Two of these per robot, 3,000 a year, hold the body above the base at the rear. Between them a laser scanner looks out through an open slot, so the post is in its view: it may hide no more than 5 degrees. Its centre stands 264 mm from the scanner's axis.

The base's deck and the body's floor are 51 mm apart, face to face. Both are 2.66 mm sheet with two 5.5 mm holes 56 mm apart, on a line that points at the scanner, and a 42 x 13 mm cable slot between the holes. Up to three cables of 3 to 6 mm pass from plate to plate and must not be seen or touched. The worst load is about 265 N down on one post, when someone leans on the tray's corner. It is in plain sight, indoors, and gets wiped.

The shape is the same from end to end, so it is an extrusion, sawn to 51 mm. 6063-T6 extrudes such thin walls well. Black paint suits a visible part and reflects little of the scan.

The section is a blade, 68 x 18 mm with round ends, set edge-on to the scanner. It hides about 4.3 degrees; broadside it would hide over 14. A 46 x 13 mm duct runs up the middle and leaves 2.5 mm walls on the flats. Beside it, two 4.2 mm ports on the 56 mm pitch come with the extrusion and need only tapping, M5 and 12 mm deep from both ends.

Strength doesn't govern: 265 N on more than 500 mm² is 0.5 MPa. The cables and screws set the size.

The part in build123d (millimetres):

```python
"""Rear post."""

from build123d import *

REAR_POST = (68, 18)
REAR_PORTS = 56
REAR_DUCT = (46, 13)
SLOT_POST_L, PORT_THREAD = 51, 12
size = REAR_POST
ports = REAR_PORTS
duct = REAR_DUCT

with BuildPart() as post:
    with BuildSketch():
        SlotOverall(*size)
        RectangleRounded(*duct, 3, mode=Mode.SUBTRACT)
        with GridLocations(ports, 0, 2, 1):
            Circle(4.2 / 2, mode=Mode.SUBTRACT)
    extrude(amount=SLOT_POST_L)
    with Locations((0, 0, PORT_THREAD / 2), (0, 0, SLOT_POST_L - PORT_THREAD / 2)):
        with GridLocations(ports, 0, 2, 1):
            Cylinder(5 / 2, PORT_THREAD, mode=Mode.SUBTRACT)

result = post.part
```
